- Centre of a folding key under a table ornament; fingers wind a spring through it.
- Arbor: points down, with 2.8 mm of M4 right-hand thread, then a 1.2 neck up to a 5.95 shoulder. Seen from below, winding is clockwise; a ratchet keeps the arbor from turning back.
- The shoulder is 0.4 below a fixed plate and 5.1 above the table.
- Handle: a bail of 1.6 spring wire whose two ends point inward at each other. It folds flat through 180 degrees, grips by its own spring, and must not touch the table when folded.
- Torque: up to 0.5 N m.
- Taken off with the fingers for service. 200 a year.

Winding clockwise tightens a right-hand thread, so M4 alone can carry the torque: the hub runs up against the shoulder and stays there. Turned backwards it unscrews, which is also how it comes off.

Between shoulder and table there are 5.1 mm. A hub 4 thick keeps 1.1 clear and covers thread and neck exactly. The bail's holes lie at mid-height, so the folded wire is more than 2 mm off the table.

At 12 mm across, the hub takes blind holes 1.7 wide and 2.5 deep from both sides and keeps 1.5 mm of metal to the thread. The holes have floors, against which the wire's ends press; that friction holds the bail where it is put. At 0.5 N m each end pushes about 53 N, or 13 MPa on its hole. Brass C360 is ample, and it turns, taps and drills quickly.

CAD program (FreeCAD, mm):

```python
"""Key hub."""

import FreeCAD as App
import Part
from FreeCAD import Vector

END_PLAY = 0.1
LEAD_IN = 0.3
KEY_D = 12
KEY_T = 4
KEY_THREAD = 4
BAIL_WIRE = 1.6
BAIL_GRIP = 2.5
KEY_HUB = [-KEY_T, (KEY_D, 0)]


def turned_section(steps, bore=0, edge=LEAD_IN, mouth=0):
    """Half the section of a stepped round piece, with its outer corners chamfered, and by mouth both ends of its bore."""
    places, radii = [steps[0], *(z for _, z in steps[1:])], [bore / 2, *(d / 2 for d, _ in steps[1:]), bore / 2]
    points = [(bore / 2 + mouth, places[0])]
    for k in range(1, len(radii) - 1):
        r, a, b = radii[k], places[k - 1], places[k]
        low, high = (min(edge, (r - other) / 3, (b - a) / 4) for other in (radii[k - 1], radii[k + 1]))
        points += [(r - low, a), (r, a + low)] if low > 0 else [(r, a)]
        points += [(r, b - high), (r - high, b)] if high > 0 else [(r, b)]
    points += [(bore / 2 + mouth, places[-1])] + ([(bore / 2, places[-1] - mouth), (bore / 2, places[0] + mouth)] if mouth else [])
    return Part.Face(Part.makePolygon([Vector(x, 0, z) for x, z in points + points[:1]]))


outline = turned_section(KEY_HUB, KEY_THREAD)
hub = outline.revolve(Vector(0, 0, 0), Vector(0, 0, 1), 360)
for side in (-1, 1):
    start = Vector(side * (KEY_D / 2 - BAIL_GRIP), 0, -KEY_T / 2)
    hub = hub.cut(Part.makeCylinder((BAIL_WIRE + END_PLAY) / 2, KEY_D, start, Vector(side, 0, 0)))

result = hub
Part.show(result)
```
